The lower half of a battery case that is slid in and out of a rack by hand. Datum: middle of the front, level with the foot and plumb under the front edge at z 82; y runs back, z up.

- Contents: eight blocks of 151 × 65 × 94, ±1 each, 2.65 kg each, on their sides, two high and four long. Foam 10 thick lies in front of them.
- Lid: meets the tray at z 82, outline 108 × 700; screws at (±20, 19) and (±40, 678). The rear pair also clamps a 1.6 board.
- Rack: ribs 7 high leave a lane of 106.4; a rear stop 24 high.
- Grip: a tongue 59 wide under the front edge, back to y 25, top at z 8. Two pegs of 7.8 at (±20, 19) and a screw at (0, 16). Pull 200 N.
- A plug 58 wide leaves the rear wall from z 80.3 upward.
- Flame retardant; 32,000 a year.

At 32,000 a year a mould pays. PC-ABS V0 is tough and flame retardant, with walls of 2.5.

The widest line is the joint at z 82, and the walls draft inward by 1° below it. The foot is 105 wide and runs between the ribs with about half a millimetre on each side.

Three low ribs carry the blocks, and a kerb keeps them beside the left wall. Two bulkheads stand 611 apart. The pack is 604 ± 4, so the foam, squeezed to 7 at nominal length, takes up the scatter, except for the last millimetre of the shortest pack.

In front, the floor steps up by 8 to make a pocket of 60 × 27.5 for the grip's tongue. The front screw pillars are cored 8 wide from below, and the pegs enter there, so the pull goes into two pillars and not into one screw. The rear bosses end 1.6 under the joint for the board. Recesses in the side walls run up under them, so the bosses stay short.

The plug's opening also cuts the lip that stands 2.8 above the joint. It widens upward there too, from 59.2 at the joint to 59.5 at the top of the lip. If it narrowed above the joint at the same slope, to 58.9, the mould's core would catch by 0.15 on each side as it lifts out.

CAD program (FreeCAD, mm):

```python
"""Unit tray."""

import math
import FreeCAD as App
import Part
from FreeCAD import Vector

UNIT_W = 108
UNIT_L = 700
SPLIT = 82
CHEEK_TOP, CHEEK_FOOT = 8, 18
CASE_T, RIB_T, DRAFT, RIB_DRAFT = 2.5, 1.6, 1, 0.5
CASE_R, CASE_EDGE_R, FLOOR_R, ROOT_R = 4, 3, 1, 0.6
LIP_H, LIP_T, MOULD_PLAY = 3, 1.15, 0.2
PILOT_D = 2.9
PILOT_L = 12
PILLAR_D, PILLAR_CORE, BOSS_D = 12, 8, 8
FRONT_PILLARS, REAR_BOSSES = ([(-x, y), (x, y)] for x, y in ((20, 19), (40, 678)))
FLUTE_W, FLUTE_ENDS = 11, (64, 92)  # the side walls step in under and over the rear screws
BLOCK_L = 151
BLOCK_H = 94
BLOCK_X, BLOCK_Y, BLOCK_Z, BLOCK_SCATTER = -50, 38, 5.5, 1  # each size of a block may be off by so much
PACK_L = 4 * BLOCK_L
PACK_X, PACK_Y, PACK_END = BLOCK_X + BLOCK_H / 2, BLOCK_Y + PACK_L / 2, BLOCK_Y + PACK_L
PAD_T, PAD_SQUEEZE = 10, 3  # the foam takes up the scatter of the pack's length and height
POCKET_Y = (BLOCK_Y - PAD_T + PAD_SQUEEZE, PACK_END)
KERB_X, KERB_H = BLOCK_X + BLOCK_H + BLOCK_SCATTER + MOULD_PLAY + RIB_T / 2, 7
RIB_X, RIB_L = (-35, PACK_X, 29), 594
BULKHEAD_W, BULKHEAD_H = 104, 38
GRIP_R = 2
GRIP_SEAT, GRIP_POCKET = 8, (60, 27.5)  # in the tray's floor
GRIP_SCREW_Y = 16
BOARD_T = 1.6
POLE_X, POLE_Z = 21, SPLIT + 2.8
NOSE_W = 16
NOSE_H = 9
SHUT_DRAFT = 3  # where steel shuts on steel
SIGNS = (-1, 1)
LEAN, SHUT_LEAN = (math.tan(math.radians(angle)) for angle in (DRAFT, SHUT_DRAFT))
MITRE = 2 - math.sqrt(2)  # a chamfer's legs shorten by so much of the wall on its inside


def discs(z, d, spots, height, draft=DRAFT):
    """Round pins that narrow away from z; a negative height points down."""
    length = abs(height)
    end_r = d / 2 - length * math.tan(math.radians(draft))
    way = Vector(0, 0, math.copysign(1, height))
    return [Part.makeCone(d / 2, end_r, length, Vector(x, y, z), way) for x, y in spots]


def pads(z, w, l, spots, height):
    """Upright rectangular blocks that narrow toward the top."""
    u, v, back = w / 2, l / 2, height * LEAN
    wedge = Part.makeWedge(-u, 0, -v, back - v, back - u, u, height, v, v - back, u - back)
    wedge = wedge.rotated(Vector(0, 0, 0), Vector(1, 0, 0), 90)
    return [wedge.translated(Vector(x, y, z)) for x, y in spots]


def outline(z, points, r):
    """A polygon, given anticlockwise, with its corners rounded by r."""
    corners = [Vector(x, y, z) for x, y in points]
    arcs = []
    for i, corner in enumerate(corners):
        a = (corners[i - 1] - corner).normalize()
        b = (corners[(i + 1) % len(corners)] - corner).normalize()
        half = a.getAngle(b) / 2
        reach = r / math.tan(half)
        middle = (a + b).normalize() * (r / math.sin(half) - r)
        arcs.append((corner + a * reach, corner + middle, corner + b * reach))
    edges = []
    for i, arc in enumerate(arcs):
        edges.append(Part.Arc(*arc).toShape())
        edges.append(Part.LineSegment(arc[2], arcs[(i + 1) % len(arcs)][0]).toShape())
    return Part.Wire(edges)


def roots(shape, z):
    """The edges at which ribs and bosses stand on a floor."""
    floors = [f for f in shape.Faces if f.BoundBox.ZLength < 0.01 and abs(f.BoundBox.ZMin - z) < 0.01]
    return [e for f in floors for w in f.Wires if not w.isSame(f.OuterWire) for e in w.Edges]


def case_plan(z, inset=0):
    """The case's outline at a height: drafted away from the split, with cheeks that widen toward the foot."""
    back = inset + abs(z - SPLIT) * LEAN
    cheek = CHEEK_TOP + (CHEEK_FOOT - CHEEK_TOP) * max(SPLIT - z, 0) / SPLIT - MITRE * inset
    x, y0, y1 = UNIT_W / 2 - back, back, UNIT_L - back
    return outline(z, [(-x, y0 + cheek), (cheek - x, y0), (x - cheek, y0), (x, y0 + cheek), (x, y1), (-x, y1)], CASE_R - inset)


def case_body(z, inset, edge_r):
    """The case's bulk from a height up to the split, rounded at its foot."""
    body = Part.makeLoft([case_plan(z, inset), case_plan(SPLIT, inset)], True, True)
    return body.makeFillet(edge_r, [e for e in body.Edges if abs(e.CenterOfMass.z - z) < 0.01])


def plug_notch():
    """The plug's opening in the rear wall and its lip; it widens upward, so that the mould's core lifts out."""
    low, high = POLE_Z - NOSE_H / 2 - MOULD_PLAY, POLE_Z + NOSE_H / 2 + MOULD_PLAY
    half = POLE_X + NOSE_W / 2 + MOULD_PLAY + (high - SPLIT) * SHUT_LEAN
    right = [(half + (z - SPLIT) * SHUT_LEAN, z) for z in (low, high)]
    points = right + [(-x, z) for x, z in right[::-1]]
    depth = CASE_T + 1
    wire = Part.makePolygon([Vector(x, UNIT_L - depth, z) for x, z in points + points[:1]])
    return Part.Face(wire).extrude(Vector(0, 2 * depth, 0))


def flutes(wall=0):
    """The two side recesses at the rear screws, grown by a wall; they widen from their closed end to their mouth."""
    (x, y), closed = REAR_BOSSES[1], FLUTE_ENDS[0] + wall
    side = UNIT_W / 2
    wires = []
    for z in (0, closed):
        r = FLUTE_W / 2 + wall + (closed - z - wall) * LEAN
        a, b = Vector(x, y + r, z), Vector(x, y - r, z)
        c, d = Vector(side, y - r, z), Vector(side, y + r, z)
        wires.append(Part.Wire([
            Part.Arc(a, Vector(x - r, y, z), b).toShape(),
            Part.LineSegment(b, c).toShape(),
            Part.LineSegment(c, d).toShape(),
            Part.LineSegment(d, a).toShape(),
        ]))
    flute = Part.makeLoft(wires, True, True)
    return [flute, flute.mirror(Vector(0, 0, 0), Vector(1, 0, 0))]


def tray_room():
    return case_body(CASE_T, CASE_T, FLOOR_R).cut(flutes(CASE_T))


floor, seat, ledge, board = CASE_T, GRIP_SEAT + CASE_T, FLUTE_ENDS[0] + CASE_T, SPLIT - BOARD_T
(pocket_w, pocket_l), grip_screw = GRIP_POCKET, [(0, GRIP_SCREW_Y)]

part = case_body(0, 0, CASE_EDGE_R).cut(flutes()).cut(tray_room())
lip_up = Vector(0, 0, LIP_H - MOULD_PLAY)
lip = Part.Face(case_plan(SPLIT, CASE_T - LIP_T)).extrude(lip_up)
lip = lip.cut(Part.Face(case_plan(SPLIT, CASE_T)).extrude(lip_up))
part = part.fuse(lip).removeSplitter().cut(plug_notch())

# Seat of the grip, screw pillars and bosses
part = part.fuse(pads(floor, pocket_w + 2 * CASE_T, pocket_l, [(0, CASE_T + pocket_l / 2)], GRIP_SEAT))
pins = discs(seat, BOSS_D, grip_screw, PILOT_L - CASE_T)
pins += discs(seat, PILLAR_D, FRONT_PILLARS, SPLIT - GRIP_SEAT - CASE_T)
pins += discs(ledge, BOSS_D, REAR_BOSSES, board - ledge)
part = part.fuse(pins)

# Ribs and bulkheads that seat the blocks
ribs = pads(floor, RIB_T, RIB_L, [(x, PACK_Y) for x in RIB_X], BLOCK_Z - CASE_T)
ribs += pads(floor, RIB_T, RIB_L, [(KERB_X, PACK_Y)], KERB_H)
part = part.fuse(ribs).removeSplitter()
part = part.makeFillet(ROOT_R, roots(part, floor) + roots(part, seat))
bulkheads = [(0, y + s * CASE_T / 2) for s, y in zip(SIGNS, POCKET_Y)]
part = part.fuse(pads(floor, BULKHEAD_W, CASE_T, bulkheads, BULKHEAD_H)).removeSplitter()

# Seat and pillars are cored from below
pocket = []
for z in (0, GRIP_SEAT):
    back = z * LEAN
    u, v = pocket_w / 2 - back, pocket_l - back
    pocket.append(outline(z, [(-u, -v), (u, -v), (u, v), (-u, v)], GRIP_R - back))
part = part.cut(Part.makeLoft(pocket, True, True))
part = part.cut(discs(GRIP_SEAT, PILLAR_CORE, FRONT_PILLARS, SPLIT - GRIP_SEAT - PILOT_L))
for spots, mouth, way in ((FRONT_PILLARS, SPLIT, -1), (REAR_BOSSES, board, -1), (grip_screw, GRIP_SEAT, 1)):
    part = part.cut(discs(mouth, PILOT_D, spots, way * PILOT_L, RIB_DRAFT))

result = part.removeSplitter()
Part.show(result)
```
